A fryer's gas manifold, a steel pipe 26.9 mm across, hangs below the burners' hood, and this piece holds its left end so that the jets stay in line with the burners. Taking the pipe's axis as datum, the hood's front face is 20.5 mm ahead of it, the hood's lower edge is 214 mm above it, and pilot holes for 4.2 mm screws are in that face 9 mm in from the hood's left side, 229 and 344 mm up. The pipe runs 7.5 mm past the hood's side. Its share of the gas train weighs about 20 N and, with the valve hanging behind, bends the piece with about 1 Nm; 2,000 a year, dry and warm.

Stiffness matters more than strength here, since a leaning manifold would aim its jets off the burners. I use an angle, 19 × 22.5 mm, folded from 2 mm sheet and 392 mm long. Its front leg lies on the hood's face and its side leg on the hood's side, so the corner locates it. The section modulus is about 250 mm³, so 1 Nm gives 4 MPa in the full angle, and about 25 MPa where the notch for the pipe leaves only 39 mm³.

The side leg ends level with the pipe's axis and has a half-round notch there, 27.3 mm across. The pipe drops in with 0.2 mm all round and is welded along the notch.

That weld decides the material: plain S235 joins the steel pipe easily and costs little, and black paint afterwards protects both. Two 5 mm holes take the screws into the hood, which also lets the manifold come off. Two more holes lie near the pipe.

The model, in FreeCAD:

```python
"""Upright left."""

import FreeCAD as App
import Part
from FreeCAD import Vector

TT = 1.5
FIT = 0.4
SCREW_IN = 9
CLEAR_D = 5
BURNER_Y = 130
HEAD_FRONT = 19
SHROUD_X = 134.5
SHROUD_Y = BURNER_Y - HEAD_FRONT - TT
UPRIGHT_W, UPRIGHT_T, UPRIGHT_SPAN, UPRIGHT_SCREW_X, UPRIGHT_SCREWS, UPRIGHT_HOLES = 19, 2, (-28, 364), SHROUD_X - SCREW_IN, (229, 344), (-18, 33)
PIPE_D = 26.9


def upright_edges(shape, x, y):
    """The edges that stand along Z at x, y."""
    return [
        edge for edge in shape.Edges
        if all(abs(v.X - x) < 1e-5 and abs(v.Y - y) < 1e-5 for v in edge.Vertexes)
    ]


def make_upright_right():
    """About its outer corner, level with the manifold."""
    deep = BURNER_Y - SHROUD_Y + UPRIGHT_T
    start, end = UPRIGHT_SPAN
    profile = Part.makePolygon([
        Vector(-UPRIGHT_W, 0, start),
        Vector(0, 0, start),
        Vector(0, deep, start),
        Vector(-UPRIGHT_T, deep, start),
        Vector(-UPRIGHT_T, UPRIGHT_T, start),
        Vector(-UPRIGHT_W, UPRIGHT_T, start),
        Vector(-UPRIGHT_W, 0, start),
    ])
    upright = Part.Face(profile).extrude(Vector(0, 0, end - start))
    # The bend, inside and outside
    upright = upright.makeFillet(UPRIGHT_T, upright_edges(upright, -UPRIGHT_T, UPRIGHT_T))
    upright = upright.makeFillet(2 * UPRIGHT_T, upright_edges(upright, 0, 0))

    pipe = Part.makeCylinder((PIPE_D + FIT) / 2, 6, Vector(-3, deep, 0), Vector(1, 0, 0))
    screws = [
        Part.makeCylinder(CLEAR_D / 2, 6, Vector(UPRIGHT_SCREW_X - SHROUD_X - UPRIGHT_T, -3, z), Vector(0, 1, 0))
        for z in UPRIGHT_SCREWS + UPRIGHT_HOLES
    ]
    return upright.cut([pipe] + screws)


result = make_upright_right().mirror(Vector(0, 0, 0), Vector(1, 0, 0))
Part.show(result)
```
